Job: shield the left wheel of a small combat robot and support the wheel's outer end. Three a year.

Datum: the wheel axis on the side plate's outer face; y rearward, z up, x outward.

- Wheel: 76.2 mm over its spikes, turning between x 1 and 21 with its screw ends. It must reach the floor both ways up.
- Its 5.95 mm stub ends at x 26.5 and runs in a flanged plastic bush, 8 mm outside, 6 long, flange 12 × 1.
- Side plate: peg holes 3.2 deep, 8 mm at (−46, −4.5) and 6 mm at (47.6, −3.2). Holes for 3 mm screws at (−46.5, 5), (−56, −8), (44.4, 8.9) and (50.8, −15.3); each screw runs 12 mm in.
- The deck is at z 24; nothing may stand above it. The rear wall slopes 15°, from y 45.5 at the deck.
- The robot may be 225 mm wide; this face is 67.5 mm from its middle.

Weapons will strike it. It must give without cracking, and grams count.

The guard is a bumper and a bearing bracket in one. Polyethylene gives under a blow, and a block can be routed from both sides and on its front face.

It is 32.5 mm wide. The wheel's well is 21.8 mm deep and open above and below, so the spikes reach the floor either way up. Its walls pass the spike tips with about 2 to 3.5 mm.

The bush sits in a reamed 7.97 mm seat in the flank. A ring and a 3 mm rib at full depth carry it. Pockets on both sides leave 4.2 mm of flank, or 3 mm under the shallow stripes. It is thinnest along the front and rear bevels, where the pockets' edges leave 2.2 mm.

Two pegs, 0.06 mm under the holes' size, place the bush on the axis and take blows in shear, so the four screws only clamp. Their heads lie deep below the outer face, but the front pair's bores leave only 1.1 and 0.7 mm of the front face, which a weapon can cut through; the rear pair sits in notches that open to the back. Front and rear faces slope and are bevelled, which gives a weapon less of an edge to catch.

The model, in build123d:

```python
"""Left guard. Lies on the side plate, here called the upright, with z = 0. From the wheel axis x runs rearward, y up and z outward: the brief's y, z and x."""

import math
from build123d import *

def sin(degrees):
    return math.sin(math.radians(degrees))


def cos(degrees):
    return math.cos(math.radians(degrees))


def tan(degrees):
    return math.tan(math.radians(degrees))


def along(start, angle, distance):
    """The point that lies that far from start, at that angle."""
    return (start[0] + distance * cos(angle), start[1] + distance * sin(angle))


PLASTIC_CLEAR = 3.2
PLASTIC_SINK = 6.1
SPIKE_R = 38.1
UPRIGHT_T = 10
DECK = 24
BELLY = -28
COVER_T = 2.4
TOP = DECK - COVER_T  # the lid's seat
MIDDLE = (TOP + BELLY) / 2
REAR_LEAN, REAR_EDGE, REAR_T = 15, 45.5, 10


def rear_y(z):
    """The sloping back of uprights, rear wall and guards."""
    return REAR_EDGE + (DECK - z) * tan(REAR_LEAN)


REAR_MID = rear_y(MIDDLE) - REAR_T / 2 / cos(REAR_LEAN)
REAR_WALL = ((REAR_MID, MIDDLE), 90 + REAR_LEAN)
FRAME_SCREW_L = 25
HEAD_ROOM = 6.4
HEAD_STEP = (HEAD_ROOM - PLASTIC_SINK) / 2
GUARD_W, WELL_W, GUARD_LOW = 32.5, 21.8, -25
GUARD_TOP_FRONT, GUARD_NOSE, GUARD_CHIN, GUARD_HEEL = -38.5, (-63.5, -12), -43.5, (38, -20.3)
GUARD_FRONT_BEVEL, GUARD_REAR_BEVEL = (9.5, 9.5), (15, 11.3)  # across the robot, into the face
WELL_REAR, WELL_BEVEL, WELL_FRONT, WELL_CORNER = 35, 3.2, (-40.5, 14.6), 35  # the front wall of the well leans back above its corner
GUARD_REAR = 12.5  # the rear pair of screws runs on into the rear wall
NOSE_SCREWS, HEEL_SCREWS = [(-46.5, 5), (-56, -8)], [along(*REAR_WALL, j * GUARD_REAR) for j in (1, -1)]
GUARD_SCREW_L = 30
GUARD_GRIP = 12
NOSE_SEAT, HEEL_SEAT = GUARD_SCREW_L - GUARD_GRIP, FRAME_SCREW_L - GUARD_GRIP  # their heads, from the upright
GUARD_PEGS, PEG_L, PEG_PLAY = [((-46, -4.5), 8), (REAR_WALL[0], 6)], 3, 0.06  # they place the bush and take the blows
STRIPE_FIELD = [(30.5, 17.5), (41, -21.2), (-43.5, -21.2), (-48, -16.3), (-24.5, 17.5)]
STRIPE_MID, STRIPE_ANGLE, STRIPE_PITCH, STRIPE_W, STRIPE_DEPTH, STRIPE_R = 2, 29, 17.2, 6.3, 1.2, 0.85
GUARD_PANEL, PANEL_DEPTH = [(17, -5), (5.5, -25.5), (5.5, -36.5), (17, -36.5)], 0.8  # (across, up the front face)
FLANK_POCKET, FLANK_DEPTH, FLANK_RIB = [(35, 21), (46.5, -22), (-40, -22), (-40, 7), (-30, 21)], 6.5, 3
CHIN_POCKET, GUARD_R = [(-43, -10.5), (-43, -22), (-59.5, -11.5)], 3.3
BUSH_OD = 8
BUSH_FLANGE = 12
BUSH_SEAT = BUSH_OD - 0.03
BASE = (Align.CENTER, Align.CENTER, Align.MIN)


def outline(corners):
    """A polygon; a third number rounds that corner."""
    with BuildSketch(mode=Mode.PRIVATE) as shape:
        points = [c[:2] for c in corners]
        clockwise = sum(a[0] * b[1] - a[1] * b[0] for a, b in zip(points, points[1:] + points[:1])) < 0
        Polygon(*(points[::-1] if clockwise else points), align=None)
        for corner in corners:
            if len(corner) > 2 and corner[2]:
                fillet(shape.vertices().sort_by_distance((*corner[:2], 0))[0], corner[2])
    return shape.sketch


def rounded(corners, radius):
    return outline([(*corner, radius) for corner in corners])


def turned(profile):
    """A solid of revolution about z from (radius, z) corners."""
    with BuildPart(mode=Mode.PRIVATE) as body:
        with BuildSketch(Plane.XZ):
            add(outline(profile))
        revolve(axis=Axis.Z)
    return body.part


def sunk_hole(hole, sink, depth):
    """The room of a countersunk hole, from z = 0 down."""
    return turned([(0, 0), (sink / 2, 0), (hole / 2, (hole - sink) / 2), (hole / 2, -depth), (0, -depth)])


def guard_face(top, low):
    """The plane of a guard's sloping face: x across the robot, y along the slope, z out of the front face and into the rear one."""
    return Plane(origin=(*top, 0), x_dir=(0, 0, 1), z_dir=(low[1] - top[1], top[0] - low[0], 0))


GUARD_FRONT, GUARD_BACK = guard_face((GUARD_TOP_FRONT, DECK), GUARD_NOSE), guard_face((REAR_EDGE, DECK), (rear_y(GUARD_LOW), GUARD_LOW))
GUARD_BEVELS = [(GUARD_FRONT, GUARD_FRONT_BEVEL, 1), (GUARD_BACK, GUARD_REAR_BEVEL, -1)]  # face, size, the way out of it


def guard_outline():
    return outline([(REAR_EDGE, DECK), (GUARD_TOP_FRONT, DECK, 1.5), (*GUARD_NOSE, 1), (GUARD_CHIN, GUARD_LOW), (GUARD_HEEL[0], GUARD_LOW), (rear_y(GUARD_HEEL[1]), GUARD_HEEL[1], 1)])


def well_rear(z):
    return (WELL_REAR + rear_y(z) - REAR_EDGE, z)


def well_outline():
    """The wheel's room, open above and below."""
    top, low = DECK + UPRIGHT_T, GUARD_LOW - UPRIGHT_T
    return outline([(WELL_FRONT[0] + (top - WELL_FRONT[1]) * tan(WELL_CORNER), top), (*WELL_FRONT, 4), (WELL_FRONT[0], low), well_rear(low), well_rear(top)])


def flank_pockets():
    """On each side of the rib that carries the bush."""
    with BuildSketch(mode=Mode.PRIVATE) as shape:
        add(outline(FLANK_POCKET))
        Circle(BUSH_FLANGE / 2 + 1, mode=Mode.SUBTRACT)
        Rectangle(FLANK_RIB, 2 * DECK, mode=Mode.SUBTRACT)
        fillet(shape.vertices(), GUARD_R)
    return shape.sketch


def head_notches():
    """The rear screws' heads lie in notches that open to the back"""
    with BuildSketch(mode=Mode.PRIVATE) as shape:
        with Locations(*[Location(along(at, REAR_LEAN, HEAD_ROOM / 2), REAR_LEAN) for at in HEEL_SCREWS]):
            SlotCenterToCenter(HEAD_ROOM, HEAD_ROOM)
    return shape.sketch


def stripes():
    with BuildSketch(mode=Mode.PRIVATE) as shape:
        with Locations(Location((STRIPE_MID, 0), STRIPE_ANGLE)):
            with GridLocations(0, STRIPE_PITCH, 1, 3):
                Rectangle(4 * SPIKE_R, STRIPE_W)
        add(outline(STRIPE_FIELD), mode=Mode.INTERSECT)
        fillet(shape.vertices(), STRIPE_R)
    return shape.sketch


with BuildPart() as guard:
    extrude(guard_outline(), GUARD_W)
    for face, (across, into), out in GUARD_BEVELS:
        corner = [(GUARD_W - 2 * across, out * into), (GUARD_W + across, -2 * out * into), (GUARD_W + across, out * into)]
        extrude(face.location * (Plane.XZ * outline(corner)), 3 * DECK, both=True, mode=Mode.SUBTRACT)
    extrude(well_outline(), WELL_W, mode=Mode.SUBTRACT)
    chamfer(guard.edges().sort_by_distance((*well_rear(0), WELL_W))[0], WELL_BEVEL)
    extrude(rounded(CHIN_POCKET, GUARD_R), WELL_W + FLANK_DEPTH, mode=Mode.SUBTRACT)
    extrude(Pos(0, 0, WELL_W - WELL_BEVEL) * flank_pockets(), WELL_BEVEL + FLANK_DEPTH, mode=Mode.SUBTRACT)
    extrude(Pos(0, 0, GUARD_W) * stripes(), -STRIPE_DEPTH, mode=Mode.SUBTRACT)
    extrude(GUARD_FRONT * rounded(GUARD_PANEL, STRIPE_R), -PANEL_DEPTH, mode=Mode.SUBTRACT)
    for at, diameter in GUARD_PEGS:
        with Locations((*at, -PEG_L)):
            Cylinder((diameter - PEG_PLAY) / 2, PEG_L, align=BASE)
    with Locations(*[(*at, GUARD_W) for at in NOSE_SCREWS]):
        Hole(HEAD_ROOM / 2, GUARD_W - NOSE_SEAT - HEAD_STEP)
    extrude(Pos(0, 0, HEEL_SEAT + HEAD_STEP) * head_notches(), GUARD_W, mode=Mode.SUBTRACT)
    with Locations(*[(*at, NOSE_SEAT + HEAD_STEP) for at in NOSE_SCREWS], *[(*at, HEEL_SEAT + HEAD_STEP) for at in HEEL_SCREWS]):
        add(sunk_hole(PLASTIC_CLEAR, HEAD_ROOM, GUARD_W), mode=Mode.SUBTRACT)
    Hole(BUSH_SEAT / 2)

result = guard.part
```
